Half of a prosthetic thumb's gear case, on the -y side of the plane y = 0, this part swings 60° open, from x toward -z, about the y axis round a fixed wheel (16.5 mm across, 4.8 wide) and takes the whole thumb with it. A worm along x at z = -11 runs in guides 7 mm high and 8 wide between x = -7 and 8.5, a 10 mm motor with a 5.4 mm square neck starts at x = 10 and points forward, and a 10 mm bush carries the case on the wheel's hub. With the thumb shut, the holding fork's cheek lies from y = -4.6 to -6.1, is rounded at 5.1 mm radius below the axis and has its rear edge through (x, z) = (-4, -1.5) and (-10.7, 10.8); a web from z = 9.8 to 16 has its front through (1.5, 4) and (-5, 11.5), and fork and web must stop the case a degree past each end. The thumb's hollow core fits on from x = 13, 23 N acts at x = 74, and 150 are made a year.

The case holds the gear centres and is also the thumb's bone, so it is milled from 7075 from both sides, with guide pockets held to ±0.012 mm.

Round the wheel a closed drum of 9.5 mm radius keeps the grease in. A boss ends at y = -4.5, 0.1 mm inside the fork's cheek, and seats the bush. Below the cheek the body widens to 5.4 mm to enclose the guides.

An arm, 2.2 mm thick and 6 mm high, runs beside the motor to x = 34 and gives the core 21 mm of seat. At its root the 23 N makes 23 × 64 = 1,470 N mm. Shared with the other half's arm, that is about 56 MPa.

The case makes its own stops. A heel behind the axis meets the cheek's rear edge at 61°, and a 2 mm deep nose on the drum meets the web's slanted front one degree past shut.

M1.6 threads close the case; M2 threads take core and covers.

The model, in CadQuery:

```python
"""Thumb case."""

import math
import cadquery as cq

EDGE = 0.3  # lead-in of shafts, bushes and their seats
MODULE = 0.6
TEETH = 25
WORM_D = 7
WORM_L = 8
PIVOT_L = 2
THRUST_PAD_T = 1
END_FLOAT, SHOULDER_GAP = 0.02, 0.1  # each thrust pad is ground to give this float
CENTRES = (MODULE * TEETH + WORM_D) / 2
GUIDE_W = 8
GUIDE_H = 7
GUIDE_AT, THRUST_T = (WORM_L + END_FLOAT) / 2, PIVOT_L + THRUST_PAD_T - SHOULDER_GAP
MOTOR_GUIDE_T = 4.5
MOTOR_AT = 10
NECK = 5.4
WHEEL_ROOM_R, WHEEL_ROOM, WORM_ROOM, WORM_ROOM_L, CUTTER_R = 8.6, 2.95, 4.4, 4.4, 1.05
CASE_HALF, BARREL_END, BARREL_LOW, BARREL_R = 5.4, 8.5, -16.5, 2.5
OVERRUN = 1
KNUCKLE_TIERS = ((11.3, 2), (10.2, 3.7), (9.2, CASE_HALF))
BAND = KNUCKLE_TIERS[0][1]
THUMB_RANGE = (0, 60)
THUMB_SCREWS = ((-2, -7.5), (7.5, -8.5))
THUMB_LUGS, THUMB_LUG_R, THUMB_HALF, THUMB_DECK = ((10.2, -4), (6, -18)), 1.7, 7.5, -5.6
THUMB_DRUM, THUMB_BOSS = (9.5, 3.75), (6.5, 4.5)  # the case closes all round the wheel: radius, half width
THUMB_BUSH_D = 10
THUMB_HEEL = (-6, -4.2)  # x to, top: it meets the fork's cheeks a degree past open
ARM_END = 34
ARM_H = 6
ARM_Y = 5.3
ARM_SCREW_AT = 21
FORK_FRONT = -5
FORK_EDGE, THUMB_NOSE_R = ((1.5, 4), (FORK_FRONT, 11.5)), 11.2  # a nose on the thumb's case meets the web's slanted front a degree past shut
SWING_BOSS_H = 9.4


def toward(r, angle):
    return r * math.cos(math.radians(angle)), r * math.sin(math.radians(angle))


def outline(corners, y0, y1):
    """A side view (x, z), extruded from depth y0 to y1 toward -y."""
    return cq.Workplane("XZ").workplane(offset=y0).polyline(corners).close().extrude(y1 - y0)


def window(x0, x1, z0, z1, y0, y1, r=0):
    """A block between two depths; r rounds its corners in the side view."""
    block = outline([(x0, z0), (x1, z0), (x1, z1), (x0, z1)], y0, y1)
    return block.edges("|Y").fillet(r) if r else block


def discs(r, centres, y0, y1):
    return cq.Workplane("XZ").workplane(offset=y0).pushPoints(centres).circle(r).extrude(y1 - y0)


def seat(y, d, depth, edge=EDGE):
    """A bore toward -y with a lead-in at its mouth."""
    return (
        cq.Workplane("XY")
        .polyline([(0, -y), (d / 2 + edge, -y), (d / 2, -y - edge), (d / 2, -y - depth), (0, -y - depth)])
        .close()
        .revolve(360, (0, 0, 0), (0, 1, 0))
    )


(x, z), r = THUMB_LUGS[1], THUMB_LUG_R

nose = (
    outline([*FORK_EDGE, (2, 9)], 0, BAND)
    .rotate((0, 0, 0), (0, -1, 0), THUMB_RANGE[0] - OVERRUN)
    .intersect(discs(THUMB_NOSE_R, [(0, 0)], 0, BAND))
)

barrel = (
    outline(
        [(-BARREL_END, THUMB_HEEL[1]), (-BARREL_END, BARREL_LOW), (MOTOR_AT, BARREL_LOW),
         (MOTOR_AT, THUMB_DECK), (-4.5, THUMB_DECK), THUMB_HEEL],
        0, CASE_HALF,
    )
    .edges(cq.selectors.NearestToPointSelector((-BARREL_END, -CASE_HALF / 2, BARREL_LOW)))
    .fillet(BARREL_R)
)

drum_base = (
    outline(
        [(-BARREL_END, 0), (-BARREL_END, -CENTRES), (MOTOR_AT, -CENTRES),
         (MOTOR_AT, THUMB_DECK), (BARREL_END, THUMB_DECK), (BARREL_END, 0)],
        0, THUMB_DRUM[1],
    )
    .edges(cq.selectors.NearestToPointSelector((BARREL_END, -THUMB_DRUM[1] / 2, THUMB_DECK)))
    .fillet(CUTTER_R)
)

boss_base = outline(
    [toward(THUMB_BOSS[0], 160), (-BARREL_END, THUMB_DECK), (BARREL_END, THUMB_DECK), toward(THUMB_BOSS[0], 20)],
    0, THUMB_BOSS[1],
)

half = barrel
for radius, width in (THUMB_DRUM, THUMB_BOSS):
    half = half.union(discs(radius, [(0, 0)], 0, width))
half = (
    half.union(drum_base)
    .union(boss_base)
    .union(nose)
    .union(discs(r, [THUMB_LUGS[0]], 0, BAND))
    .union(window(0, MOTOR_AT, THUMB_DECK, THUMB_LUGS[0][1], 0, BAND))
    .union(window(x - r, x + r, z - r, -CENTRES, 0, BAND, r - 0.1))
    .union(window(-4.5, MOTOR_AT, -CENTRES - ARM_H / 2, THUMB_DECK, ARM_Y, THUMB_HALF))
    .union(window(0, ARM_END, -CENTRES - ARM_H / 2, -CENTRES + ARM_H / 2, ARM_Y, THUMB_HALF, 1.5))  # carries the thumb's core
)

# The pockets for wheel, worm, guides, motor neck and bush; the motor lies toward +x
half = (
    half.cut(discs(WHEEL_ROOM_R, [(0, 0)], 0, WHEEL_ROOM))
    .cut(window(-WORM_ROOM_L, WORM_ROOM_L, -CENTRES - WORM_ROOM, -CENTRES + WORM_ROOM, 0, WORM_ROOM, CUTTER_R))
    .cut(window(-GUIDE_AT - SHOULDER_GAP - THRUST_T, GUIDE_AT + MOTOR_GUIDE_T,
                -CENTRES - GUIDE_H / 2, -CENTRES + GUIDE_H / 2, 0, GUIDE_W / 2, CUTTER_R))
    .cut(window(GUIDE_AT, MOTOR_AT + 1, -CENTRES - NECK / 2, -CENTRES + NECK / 2, 0, NECK / 2))
    .cut(seat(WHEEL_ROOM, THUMB_BUSH_D, SWING_BOSS_H))
)

half = (
    half.cut(discs(1.6 / 2, THUMB_LUGS, 0, BAND))
    .cut(discs(2 / 2, [*THUMB_SCREWS, (ARM_SCREW_AT, -CENTRES)], 3, THUMB_HALF))
)

result = half
```
